We need the piece that joins a servo's output shaft to the user's arm. Take the shaft's end face as z 0, with up pointing away from the servo.

The shaft has 25 spline teeth, module 0.4 with 25 degree flanks and a profile shift of -0.7, 9.95 mm over the tips, from z -4.5 to 0, and an M5 thread 10 mm deep in its end. Below the teeth, down to z -8.4, it has a neck 8.4 mm across. The fixed boss of the case ends at z -8.7. Arms have a 16.2 mm centre hole and eight clearance holes for M3 screws on a 24 mm circle. Nothing, screw heads included, may stand above z 11.3.

The worst load is 17.7 N m, together with 177 N sideways from a 100 mm arm. Users take it off and refit it now and then. Indoor use, 1,200 a year.

A round piece with a toothed hole is turned from bar, broached, then drilled and tapped. In 7075-T6 the spline is the place to check. It engages over 3.6 mm with teeth about 0.42 mm high, so 17.7 N m at 4.76 mm radius gives 3.7 kN on 25 x 0.42 x 3.6 = 38 mm², or about 100 MPa. That is comfortable.

The hole is blind, so a wider ring 0.9 mm long above the teeth takes the broach's chips. The floor over the shaft end is 1.8 mm thick. The M5 x 10 screw clamps it there and still has 8.2 mm of thread in the shaft.

The disc is 30 mm across and 4 mm thick, which leaves 1.5 mm outside the M3 threads. Each thread carries about 184 N from the torque. A 16 mm hub stands 3.7 mm above the disc to centre the arm, with the screw head partly sunk in it. Below, the hub stops 0.5 mm short of the boss.

CAD program (build123d, mm):

```python
"""Horn. Heights count from the base of the servo's case: the shaft's end face, z 0 in the brief, is at z 83.7 here."""

import math
from collections import namedtuple
from build123d import *

LEAD_IN = 0.3
RUN, CLOSE_RUN = 0.03, 0.02  # play of the toothed hole on the shaft: over each tip, and across each tooth
BACKLASH, CLOSE_BACKLASH = 0.03, 0.015  # off each tooth
Gear = namedtuple("Gear", "teeth module shift backlash angle", defaults=[BACKLASH, 20])
SPLINE = Gear(25, 0.4, -0.7, CLOSE_BACKLASH, 25)
QUENCH_R = 0.5
SPLINE_D = 9.95
SHAFT_TOP = 83.7
HORN_Z, HORN_TOP = 75.5, 87
HORN_D, HORN_T, HORN_FACE, HUB_D = 30, 4, 83.3, 16
HORN_HOLES, HORN_PCD, HORN_THREAD = 8, 24, 3
HORN_RECESS_D, HORN_SEAT, HORN_BORE = 12.3, 85.5, 5.5
HORN_MOUTH_D, HORN_SPLINE_Z, HORN_MINOR_D, CHIP_ROOM = 10.3, 78.4, 9.1, 0.9


def level(z):
    return Plane.XY.offset(z)


def polar(r, a):
    return r * math.cos(a), r * math.sin(a)


def half_tooth(gear, r, thicker=0):
    """Half the angle that a tooth fills at radius r."""
    angle, pitch_r = math.radians(gear.angle), gear.module * gear.teeth / 2
    here = math.acos(min(pitch_r * math.cos(angle) / r, 1))
    thickness = gear.module * (math.pi / 2 + 2 * gear.shift * math.tan(angle)) - gear.backlash + thicker
    return thickness / (2 * pitch_r) + math.tan(angle) - angle - math.tan(here) + here


def toothed_hole(gear, inner, outer, play):
    """The broached hole that takes a gear's teeth between two diameters, with play on their flanks."""
    flank = [(r, half_tooth(gear, r, play)) for r in ((inner + (outer - inner) * k / 3) / 2 for k in range(4))]
    tooth = [(r, -a) for r, a in flank] + [(outer / 2, flank[-1][1] * k / 2) for k in (-1, 0, 1)] + flank[::-1]
    with BuildSketch() as sketch:
        Polygon(*[polar(r, k * math.tau / gear.teeth + a) for k in range(gear.teeth) for r, a in tooth], align=None)
    return sketch.sketch


def horn_hole():
    return toothed_hole(SPLINE, HORN_MINOR_D, SPLINE_D + 2 * RUN, CLOSE_RUN)


def turned(profile, rounded=()):
    """The half section (radius, height) of a round piece; rounded: its corners to fillet, none on this piece."""
    with BuildSketch(Plane.XZ) as sketch:
        Polygon(*profile, align=None)
        for corner in rounded:
            fillet(sketch.vertices().sort_by_distance(corner)[0], QUENCH_R)
    return sketch.sketch


def horn_outside():
    hub, rim, c, back = HUB_D / 2, HORN_D / 2, LEAD_IN, HORN_FACE - HORN_T
    return [(hub - c, HORN_Z), (hub, HORN_Z + c), (hub, back), (rim - c, back), (rim, back + c), (rim, HORN_FACE - c),
            (rim - c, HORN_FACE), (hub, HORN_FACE), (hub, HORN_TOP - c), (hub - c, HORN_TOP)]


mouth, minor, room = HORN_MOUTH_D / 2, HORN_MINOR_D / 2, SHAFT_TOP - CHIP_ROOM
inside = [(HORN_RECESS_D / 2, HORN_TOP), (HORN_RECESS_D / 2, HORN_SEAT), (HORN_BORE / 2, HORN_SEAT), (HORN_BORE / 2, SHAFT_TOP),
          (mouth, SHAFT_TOP), (mouth, room), (minor, room), (minor, HORN_SPLINE_Z + mouth - minor), (mouth, HORN_SPLINE_Z),
          (mouth, HORN_Z + LEAD_IN), (mouth + LEAD_IN, HORN_Z)]
with BuildPart() as horn:
    revolve(turned(horn_outside() + inside), Axis.Z)
    extrude(level(HORN_SPLINE_Z) * horn_hole(), room - HORN_SPLINE_Z, mode=Mode.SUBTRACT)  # 25-tooth socket
    with Locations(level(HORN_FACE)):
        with PolarLocations(HORN_PCD / 2, HORN_HOLES):
            Hole(HORN_THREAD / 2, HORN_T)

result = horn.part
```
